Two steel plates of a switch mechanism must be held 24 mm apart, face to face, by M5 screws from both sides through 5.5 mm holes. Each switch has two such spacers, so 6,000 a year; one design should serve both places.

In one place it is also a pivot. A flat lever, 3 mm thick with a 10.2 mm bore, swings on it. The middle of the lever runs 7.5 mm from the first plate's inner face, and the lever must stay in that plane with a few tenths of play. It has to be fitted after the spacer is on the first plate and before the second plate goes on.

The lever can be made to block the switch. If someone then forces the handle, it pushes on the pivot sideways with about 1.3 kN. The mechanism is greased and sits in a sealed box.

A tube and a separate pivot pin would do both jobs, but one turned piece keeps the lever's plane exact. It is free-cutting steel, turned, grooved and tapped M5 right through, then zinc plated.

A collar of 15, 5.9 long, sets the lever's distance from the first plate. The pivot itself is 10 across. A groove for a standard 8 mm E-clip starts at 9.1, so the lever goes on from the open side and keeps about 0.2 mm of play.

The groove is the weak place: 8 mm outside with the M5 thread inside. Taken as a beam resting on both plates, the post bends there with about 5.8 N m under 1.3 kN. That makes roughly 137 MPa, which this steel bears.

The second spacer needs neither collar nor groove, but one piece saves a set-up and can't be mixed up.

The part in FreeCAD (millimetres):

```python
"""Post. Spacer and lever pivot; tapped M5 through."""

import FreeCAD as App
import Part
from FreeCAD import Vector

FRAME_T = 2
COVER_X = 356
FRAME_X = 384
FRAME_GAP = FRAME_X - COVER_X - 2 * FRAME_T
POST_D, POST_COLLAR, POST_COLLAR_L, POST_GROOVE = 10, 15, 5.9, (8, 1.1)
LEVER_T = 3
POST_CLIP = POST_COLLAR_L + LEVER_T + 0.2

z, (groove, wide) = POST_CLIP, POST_GROOVE

post = Part.makeCylinder(POST_D / 2, FRAME_GAP)
collar = Part.makeCylinder(POST_COLLAR / 2, POST_COLLAR_L)
ring = Part.makeCylinder(POST_COLLAR / 2, wide, Vector(0, 0, z)).cut(
    Part.makeCylinder(groove / 2, wide, Vector(0, 0, z))
)
bore = Part.makeCylinder(2.5, FRAME_GAP)

result = post.fuse(collar).cut(ring).cut(bore).removeSplitter()
Part.show(result)
```
